Needed: 120 a year of a piece that holds a motor bracket at a set distance from a conveyor's side plate.

- The gap between the two flat faces is 10 mm.
- Two M6 screws pass through it from bracket to plate. They are 30 and 55 mm from the drive roller's axis, at its height.
- The roller's journal crosses the gap on its axis; keep 10 mm around its centre free. The motor's top is 45 mm below the axis.
- The bracket carries a 4 kg motor. Weight and belt pull together tilt it away from the plate at its lower edge, with 14 N m.
- The drive belt also pulls up with 300 N at the roller's axis.

Two loose bushes would fill the gap, but the bracket would then rock on them. One block under both screws gives the tilt a wide base.

The screws lie on its centre line, so half its height is the lever that they work on. At 36 mm high, 14 N m pulls them with 14 / 0.018 = 780 N together, easy for two M6. The block is 47 mm long, which leaves 11 mm beyond each screw's centre. Its near end is 19 mm from the roller's axis, clear of the journal.

It is laser-cut from 10 mm aluminium plate, so the sheet's own faces set the gap and need no machining. Its holes are 6.6 mm, and the clamped faces carry the belt's upward pull by friction. The corners are rounded to 4 mm.

The part in build123d (millimetres):

```python
"""Plate spacer."""

from build123d import *

RAIL_T = 10
SPACER_HOLES = (30, 55)  # from the roller's axis
CLEAR = {2.5: 2.9, 3: 3.4, 4: 4.5, 5: 5.5, 6: 6.6, 8: 9}


def through(d, points):
    with Locations(*points):
        Hole(d / 2)


with BuildPart() as spacer:
    with BuildSketch():
        with Locations((sum(SPACER_HOLES) / 2, 0)):
            RectangleRounded(SPACER_HOLES[1] - SPACER_HOLES[0] + 22, 36, 4)
    extrude(amount=RAIL_T)
    through(CLEAR[6], [(x, 0) for x in SPACER_HOLES])

result = spacer.part
```
